- Carries a battery charging unit on the back of a mobile robot.
- Datum: robot's centre at the top of its lid; x right as seen from the front, y rearward, z up, mm.
- Fixing: two M6 screws from above at (±66, 172). Behind them a rail of the rack frame, 30 wide, presses down along y 195. The lid's rear reaches y 225.
- Charging unit: 350 g, 64 wide, back at y 234, M4 screws at x 108 and 148, z −232 and −80.
- A battery hatch, x ±92, z −238 to −112, must come off rearward with this piece in place.
- A neighbouring plate, 2 thick, starts at x 162 and bears the same rail.
- A scanner at (0, −70, −59) looks rearward. Two 12 mm pillars at (±112, 164) already block part of its view.
- The unit's lead runs along z −94 and needs ties at x −50 and 20.
- Indoor use, 300 a year.

With only 350 g to hold, the hatch and the scanner settle the shape. A 2 mm sheet of 5052, cut by laser and bent once, gives a flange between lid and rail, level with the neighbouring plate, and a face hanging behind it.

The face is L-shaped. On the right a 64 mm wide tab runs down to z −240 and carries the charging unit on pressed-in nuts. Everywhere else the face stops at z −110. That leaves 4 mm beside the hatch and 2 mm above it, so the battery can be changed with the plate in place.

Two windows, 20 mm high, open the scan. The web between them is put where the scanner is blind anyway. The left pillar's shadow falls on the plate at x = 112 × 303/234 = 145 mm, so a 12 mm web stands at x −145 and hides nothing more. The right-hand web, 36 mm wide, holds the tab and lies partly in the other pillar's shadow.

Slot pairs take the lead's ties.

CAD program (FreeCAD, mm):

```python
"""Rear plate. Here z = 0 is the floor; the brief's datum, the lid's top, lies at z = 300."""

import math

import FreeCAD as App
import Part
from FreeCAD import Vector

SIDES = (-1, 1)
CORNERS = [(a, b) for a in SIDES for b in SIDES]
FRONT = Vector(0, -1, 0)
CLEAR = {2.5: 2.9, 3: 3.4, 4: 4.5, 5: 5.5, 6: 6.6}
CLINCH = {4: (5.4, 7.9, 2), 5: (6.4, 8.7, 2), 6: (8.7, 11, 4)}  # shank, body, height
LID_TOP = 300
SHEET = 2
TIE_SLOT, TIE_BRIDGE = (6, 2.5), 7  # a pair of slots for a cable tie
PLATE_IN, PLATE_OUT, PLATE_R = 162, 234, 12
REAR_PLATE_X, REAR_PLATE_LOW = (-222, 160), 190
SCAN_Z = 241
SCAN_HIGH = 20
REAR_WINDOWS = ((-200, -151), (-139, 124))
RAIL_LOW = LID_TOP + SHEET
REAR_BOLTS = [(a * 66, 172) for a in SIDES]
CHARGER = (64, 140, 36)
CHARGER_AT = (128, 144)
CHARGER_HOLES = [(a * 20, b * 76) for a, b in CORNERS]
INLET_TIES = [(-50, 206), (20, 206)]


def outline(points, radii=None):
    """A polygon; radii rounds its corners, by their numbers."""
    radii = radii or {}
    corners = []  # start, middle and end of each corner's arc
    for k, p in enumerate(points):
        a = (points[k - 1] - p).normalize()
        b = (points[(k + 1) % len(points)] - p).normalize()
        radius, half = radii.get(k, 0), a.getAngle(b) / 2
        reach = radius / math.tan(half)
        middle = p + (a + b).normalize() * (radius / math.sin(half) - radius)
        corners.append((p + a * reach, middle, p + b * reach))
    edges = []
    for k, (start, middle, end) in enumerate(corners):
        edges.append(Part.LineSegment(corners[k - 1][2], start).toShape())
        if k in radii:
            edges.append(Part.Arc(start, middle, end).toShape())
    return Part.Face(Part.Wire(edges))


def on_face(points):
    """Points (x, z) on the plate's rear face."""
    return [Vector(x, PLATE_OUT, z) for x, z in points]


def tie_slots(places):
    """Slot pairs for cable ties, for a bundle that runs along x."""
    length, width = TIE_SLOT
    r, half = width / 2, length / 2
    slots = []
    for x, z in places:
        for side in SIDES:
            mid = z + side * TIE_BRIDGE / 2
            a, b, c, d, e, f = on_face([
                (x - half + r, mid - r), (x + half - r, mid - r), (x + half, mid),
                (x + half - r, mid + r), (x - half + r, mid + r), (x - half, mid),
            ])
            wire = Part.Wire([
                Part.LineSegment(a, b).toShape(),
                Part.Arc(b, c, d).toShape(),
                Part.LineSegment(d, e).toShape(),
                Part.Arc(e, f, a).toShape(),
            ])
            slots.append(Part.Face(wire).extrude(FRONT * SHEET))
    return slots


def hanging_plate(low, x):
    """The section of the bent sheet at x; the bend has inner radius SHEET."""
    points = [
        (PLATE_OUT, low), (PLATE_OUT, RAIL_LOW), (PLATE_IN, RAIL_LOW),
        (PLATE_IN, LID_TOP), (PLATE_OUT - SHEET, LID_TOP), (PLATE_OUT - SHEET, low),
    ]
    return outline([Vector(x, y, z) for y, z in points], {1: 2 * SHEET, 4: SHEET})


left, right = REAR_PLATE_X
tab, low = CHARGER_AT[0] - CHARGER[0] / 2, CHARGER_AT[1] - CHARGER[1] / 2 - 14

plate = hanging_plate(SCAN_Z, left).extrude(Vector(right - left, 0, 0))
flange_corners = [
    e for e in plate.Edges
    if abs(e.CenterOfMass.y - PLATE_IN) < 0.001 and abs(e.Length - SHEET) < 0.001
]
plate = plate.makeFillet(PLATE_R, flange_corners)

lower = outline(
    on_face([(left, REAR_PLATE_LOW), (tab, REAR_PLATE_LOW), (tab, low), (right, low), (right, SCAN_Z), (left, SCAN_Z)]),
    {0: PLATE_R, 1: 4, 2: 4, 3: 4},
).extrude(FRONT * SHEET)
plate = plate.fuse(lower).removeSplitter()

cuts = []
# scan windows; the web between them stands in the left pillar's shadow
for start, stop in REAR_WINDOWS:
    bottom, top = SCAN_Z - SCAN_HIGH / 2, SCAN_Z + SCAN_HIGH / 2
    window = outline(
        on_face([(start, bottom), (stop, bottom), (stop, top), (start, top)]),
        {0: 4, 1: 4, 2: 4, 3: 4},
    )
    cuts.append(window.extrude(FRONT * SHEET))
for x, y in REAR_BOLTS:
    cuts.append(Part.makeCylinder(CLEAR[6] / 2, SHEET, Vector(x, y, LID_TOP)))
for x, z in CHARGER_HOLES:
    place = Vector(CHARGER_AT[0] + x, PLATE_OUT, CHARGER_AT[1] + z)
    cuts.append(Part.makeCylinder(CLINCH[4][0] / 2, SHEET, place, FRONT))
cuts += tie_slots(INLET_TIES)

result = plate.cut(cuts).removeSplitter()
Part.show(result)
```
